An aluminium frame has to be joined, watertight, to the inside of a 4 mm ASA body, all round a hatch opening. From the hatch's centre, the opening is 332 × 290 mm with 46 mm corners; the frame is 346 mm wide and can be bonded from 155 mm below to 148 mm above.

They are joined at about 15 °C and live outdoors from -20 to 50 °C, where the plastic moves 0.07 mm per metre and kelvin more than the metal. Somebody leaning on the body may pull the joint with 150 N. Each robot has two such joints, so 300 are wanted a year.

Movement decides this joint. At the frame's corners, √(173² + 151.5²) = 230 mm from the middle, 35 K gives 0.230 × 0.07 × 35 = 0.56 mm of slip each way. A thin rigid glue line would have to take all of that as strain, so I use double-sided acrylic foam tape, 1 mm thick, which shears there by 56% of its thickness.

It is cut as one closed ring on its liners, so there is no butt joint to leak. Outside it follows the frame, 346 × 303 mm; inside it follows the opening. That leaves 7 mm at the sides, 10 at the bottom and only 3 at the top, which is the place to press down with care.

The area is about 10,400 mm², so 150 N spread over it is 0.014 N/mm².

The part in build123d (millimetres):

```python
"""Frame tape. Double-sided acrylic foam tape between the hatch frame and the body"""

import math
from build123d import *

HATCH_W = 330
HATCH_H = 288
HATCH_R = 45
HATCH_GAP = 1
FRAME_W = 346
TAPE_T = 1
TAPE_V = (-155, 148)


def path(corners, close=False):
    """Lines through corners (x, y), rounded where a corner has a radius as its third number."""
    points, ends = [Vector(*c[:2]) for c in corners], []
    for k, (corner, p) in enumerate(zip(corners, points)):
        if len(corner) < 3 or not corner[2]:
            ends.append((p, None, p))
            continue
        a, b = (points[k - 1] - p).normalized(), (points[(k + 1) % len(points)] - p).normalized()
        half = math.acos(a.dot(b)) / 2
        leg = corner[2] / math.tan(half)
        ends.append((p + a * leg, p + (a + b).normalized() * corner[2] * (1 / math.sin(half) - 1), p + b * leg))
    edges = []
    for k, (start, mid, end) in enumerate(ends):
        if mid is not None:
            edges.append(Edge.make_three_point_arc(start, mid, end))
        onward = ends[(k + 1) % len(ends)][0]
        if (close or k + 1 < len(ends)) and (onward - end).length > 1e-6:
            edges.append(Edge.make_line(end, onward))
    return Wire(edges)


def area_of(corners):
    return sum(a[0] * b[1] - a[1] * b[0] for a, b in zip(corners, [*corners[1:], corners[0]])) / 2


def outline(corners):
    """The face inside a closed path."""
    return Face(path(corners if area_of(corners) > 0 else corners[::-1], close=True))


def rounded(width, height, radius, x=0, y=0):
    return outline([(x + i * width / 2, y + k * height / 2, radius) for i, k in ((1, -1), (1, 1), (-1, 1), (-1, -1))])


with BuildPart() as part:
    with BuildSketch():
        add(rounded(FRAME_W, TAPE_V[1] - TAPE_V[0], 2, 0, sum(TAPE_V) / 2))
        RectangleRounded(HATCH_W + 2 * HATCH_GAP, HATCH_H + 2 * HATCH_GAP, HATCH_R + HATCH_GAP, mode=Mode.SUBTRACT)
    extrude(amount=TAPE_T)

result = part.part
```
